Each of the robot's four wheel hubs runs in two angular contact bearings, 42 mm outside, in a square block. They lie flush with the block's inboard face. Your piece closes that face: it holds the outer rings in, and carries the lip seal that keeps mud from them.

The datum is the wheel axis on that face. The block is 64 by 64 mm, with M4 threads 15 to each side and 25 above and below the axis. The seal is 32 by 42 by 4 mm and runs on the turning axle, 32 across. Brackets above and below the block stand out inboard, 32 mm from the axis. Next to the axle is a driveshaft joint, so nothing should stand proud.

When the robot slides sideways against a kerb, a wheel may push its bearings inward with 400 N. Expect water, grit and salt. That makes 240 a year.

One plate does both jobs. It is 5 mm thick. A 42 mm pocket, 4 deep, takes the seal from inboard. The remaining 1 mm is a lip with a 36 mm hole, which overlaps the bearing's outer ring by 3 mm all round and clears the 32 mm axle by 2.

The lip looks thin, but the ring presses on it right beside the full plate. 400 N over a sheared edge of π × 42 × 1 mm is 3 MPa. Bending asks more of it: even if the ring bore only on the hole's edge, 3 mm in, 400 N × 3 mm over π × 42 × 1² / 6 mm³ would be 55 MPa, a fifth of the 275 MPa at which 6061-T6 yields.

The plate is 54 mm wide and 61 high, so it stays 1.5 mm clear of the brackets above and below. The four screws are countersunk and lie flush, away from the driveshaft joint. A chamfer at the pocket's mouth leads the seal in.

I mill it from 6061. The pocket needs a true bore for the seal, which a laser-cut plate wouldn't give, and pocket, hole and countersinks all come from one side in one set-up.

The model, in CadQuery:

```python
"""Bearing retainer. Holds the outer rings in, and carries the inner seal.

The wheel axis is Z; z = 0 is the plate's inboard face, and z = 5 lies on the block.
"""

import cadquery as cq

CLEAR = {2: 2.4, 3: 3.4, 4: 4.5, 5: 5.5, 6: 6.6, 8: 8.5}
BLOCK = 64
BLOCK_LIP_D = 36
STUB_SEAL = (32, 42, 4)
RETAINER_T, RETAINER_SCREW = 5, (15, 25)

retainer = (
    cq.Workplane("XY")
    .box(BLOCK - 10, BLOCK - 3, RETAINER_T, centered=(True, True, False))
    .edges("|Z")
    .fillet(6)
    .faces("<Z")
    .workplane(origin=(0, 0, 0))
    .cboreHole(BLOCK_LIP_D, *STUB_SEAL[1:])
    .faces("<Z")
    .edges(cq.selectors.RadiusNthSelector(-1))
    .chamfer(0.5)
    .faces("<Z")
    .workplane(origin=(0, 0, 0))
    .rarray(2 * RETAINER_SCREW[0], 2 * RETAINER_SCREW[1], 2, 2)
    .cskHole(CLEAR[4], 9, 90)
)

result = retainer
```
